Holds one of the two bearings beside a cart wheel, in the corner between a level seat above and an upright post. Datum: the axle's line and the bearing's middle.
- Bearing 80 x 140 x 33; shaft seal 100 x 120 x 12 on the wheel side, against grit.
- Wheel hub's end 70 from the datum.
- Outer cover: spigot 139.9 x 18.4, six M10 bolts on 164.
- Key pads on seat and post, 50 wide, with faces 101 from the axle. A 1 mm shim of the same outline lies on each, so the housing bears at 100. Each pad runs from 55 past the axle to 155 the other way, with an M20 bolt at 130.
- Load 37 kN up, and 6.4 kN sideways from the wheel flange.
- It needs a grease point.
- Used in left and right corners; 960 a year.

At 960 a year a pattern pays, and ductile iron stands knocks that grey iron would not. The body is a 97 mm radius drum, 70 mm long, with two equal feet at right angles. It is symmetrical about the diagonal between them, so one casting fits every corner.

Each foot passes over the axle line, so the wheel load goes into the pad in compression. The load stands only 55 from the pad's near end, so without the bolt's clamping it bears on 3 x 55 = 165 mm of the length, and peaks at that end at 2 x 37,000/(50 x 165) = 9 MPa, which is little for iron on steel. Grooves 51 wide and 5 deep straddle the pads and take the side thrust off the bolts. The feet are 25 mm thick under the bolts.

The bearing sits against a shoulder and is closed in by the cover. A boss 16 mm high shields the seal and still clears the hub by 19 mm. Walls have 1.5 degrees of draft, and feet and cover face carry 3 mm to mill. The bore is machined to H7. The grease nipple has a flat on the diagonal, away from both feet.

CAD program (CadQuery, mm):

```python
"""Bearing housing."""

import math
import cadquery as cq

PAD_W = 50
PAD_END = 25
CENTRE_H, BOLT_AT, BOLT_HOLE = 100, 130, 22  # from the axle to the shims, and along them to the M20 bolts
BEARING_OD = 140
BEARING_W = 33
BEARING_SEAT_D = BEARING_OD + 0.03  # H7
HOUSING_W, HOUSING_R, HOUSING_STOCK, HOUSING_DRAFT = 70, 97, 3, 1.5
SEAL_BOSS_D, SEAL_BOSS_H = 146, 16  # shields the seal, and holds the casting on the mill
FOOT_T, FOOT_HEEL, GROOVE_H, GROOVE_W = 25, 60, 5, PAD_W + 1  # the play takes up what the pads move as they cool after welding
FOOT_TOE = BOLT_AT + PAD_END
SPOT_FROM, SPOT_R, NIPPLE_FLAT = 104, 10, 94
SEAL = (100, 120, 12)  # DIN 3760 shaft seal: shaft, bore, width
SEAL_SEAT, LIP_GAP = 13, 2
COVER_PCD = 164
COVER_BOLTS = 6
COVER_START = 45
COVER_TAP_DEPTH = 20
EDGE = 1  # lead-in on the bearing's bore
UP = (True, True, False)


def polar(radius, degrees):
    return radius * math.cos(math.radians(degrees)), radius * math.sin(math.radians(degrees))


def section(*corners):
    """Half the section of a round piece, by (radius, z)."""
    return cq.Workplane("XZ").polyline(corners).close()


def housing_casting():
    """The corner housing as cast, with stock on its feet and on the cover's face. Its feet lie toward +y and -x; turned over, it fits the other hand."""
    top, under = CENTRE_H + GROOVE_H + HOUSING_STOCK, CENTRE_H - FOOT_T - HOUSING_STOCK
    root = math.sqrt(HOUSING_R**2 - under**2)
    flat = (
        cq.Sketch()
        .segment((-FOOT_HEEL, top), (-top, FOOT_HEEL))
        .segment((-top, -FOOT_TOE))
        .segment((-under, -FOOT_TOE))
        .segment((-under, -root))
        .arc(polar(HOUSING_R, -45), (root, under))
        .segment((FOOT_TOE, under))
        .segment((FOOT_TOE, top))
        .close()
        .assemble()
        .reset()
        .vertices("not(>X or <Y)")
        .fillet(8)
        .reset()
        .vertices(">X or <Y")
        .fillet(4)
        .reset()
    )
    boss, face = SEAL_BOSS_D / 2, -HOUSING_W / 2
    seal_boss = (
        section((0, face), (boss + 2, face), (boss, face - 2), (boss - 0.5, face - SEAL_BOSS_H), (0, face - SEAL_BOSS_H))
        .revolve(360, (0, 0, 0), (0, 1, 0))
        .faces("<Z")
        .edges()
        .fillet(2)
    )
    return (
        cq.Workplane("XY", origin=(0, 0, face))
        .placeSketch(flat)
        .extrude(HOUSING_W + HOUSING_STOCK, taper=HOUSING_DRAFT)
        .union(seal_boss)
    )


FEET = [cq.Plane((BOLT_AT, CENTRE_H, 0), (1, 0, 0), (0, 1, 0)), cq.Plane((-CENTRE_H, -BOLT_AT, 0), (0, -1, 0), (-1, 0, 0))]  # groove floors, at the bolts
NIPPLE_SEAT = cq.Plane((*polar(NIPPLE_FLAT, -45), 0), (0, 0, 1), (*polar(1, -45), 0))
NIPPLE_TAP_DEPTH, GREASE_WAY = 8, 4

bore, seal, lip, face, shoulder = BEARING_SEAT_D / 2, SEAL[1] / 2, SEAL[0] / 2 + LIP_GAP, HOUSING_W / 2, -BEARING_W / 2
housing = housing_casting().cut(
    cq.Workplane("XY", origin=(0, 0, face)).box(4 * FOOT_TOE, 4 * FOOT_TOE, 2 * HOUSING_STOCK, centered=UP)
)
housing = housing.cut(
    section((0, -face - SEAL_BOSS_H), (lip, -face - SEAL_BOSS_H), (lip, shoulder - SEAL_SEAT), (seal, shoulder - SEAL_SEAT), (seal, shoulder),
            (bore, shoulder), (bore, face - EDGE), (bore + EDGE, face), (0, face))
    .revolve(360, (0, 0, 0), (0, 1, 0))
)

for foot in FEET:
    housing = (
        housing
        .cut(cq.Workplane(foot).box(4 * FOOT_TOE, GROOVE_W, FOOT_T, centered=UP))
        .cut(cq.Workplane(foot).workplane(offset=GROOVE_H).box(4 * FOOT_TOE, 2 * HOUSING_W, FOOT_T, centered=UP))
        .cut(cq.Workplane(foot).circle(BOLT_HOLE / 2).extrude(-(FOOT_T + 1)))
    )

# faces under the bolt heads
spot = CENTRE_H - FOOT_T - SPOT_R
spot_length = 2 * (FOOT_TOE - SPOT_FROM) + 2 * SPOT_R
housing = (
    housing
    .cut(cq.Workplane("XY").center(FOOT_TOE, spot).slot2D(spot_length, 2 * SPOT_R).extrude(face, both=True))
    .cut(cq.Workplane("XY").center(-spot, -FOOT_TOE).slot2D(spot_length, 2 * SPOT_R, 90).extrude(face, both=True))
)

housing = housing.cut(cq.Workplane(NIPPLE_SEAT).box(2 * HOUSING_W, HOUSING_R, FOOT_T, centered=UP))
for diameter, depth in (
    (10, NIPPLE_TAP_DEPTH),
    (9, NIPPLE_TAP_DEPTH + 4),
    (GREASE_WAY, NIPPLE_FLAT - bore + 2),
):
    housing = housing.cut(cq.Workplane(NIPPLE_SEAT).circle(diameter / 2).extrude(-depth))

for diameter, depth in ((10, COVER_TAP_DEPTH), (8.5, COVER_TAP_DEPTH + 5)):
    housing = housing.cut(
        cq.Workplane("XY", origin=(0, 0, face))
        .polarArray(COVER_PCD / 2, COVER_START, 360, COVER_BOLTS)
        .circle(diameter / 2)
        .extrude(-depth)
    )

result = housing
```
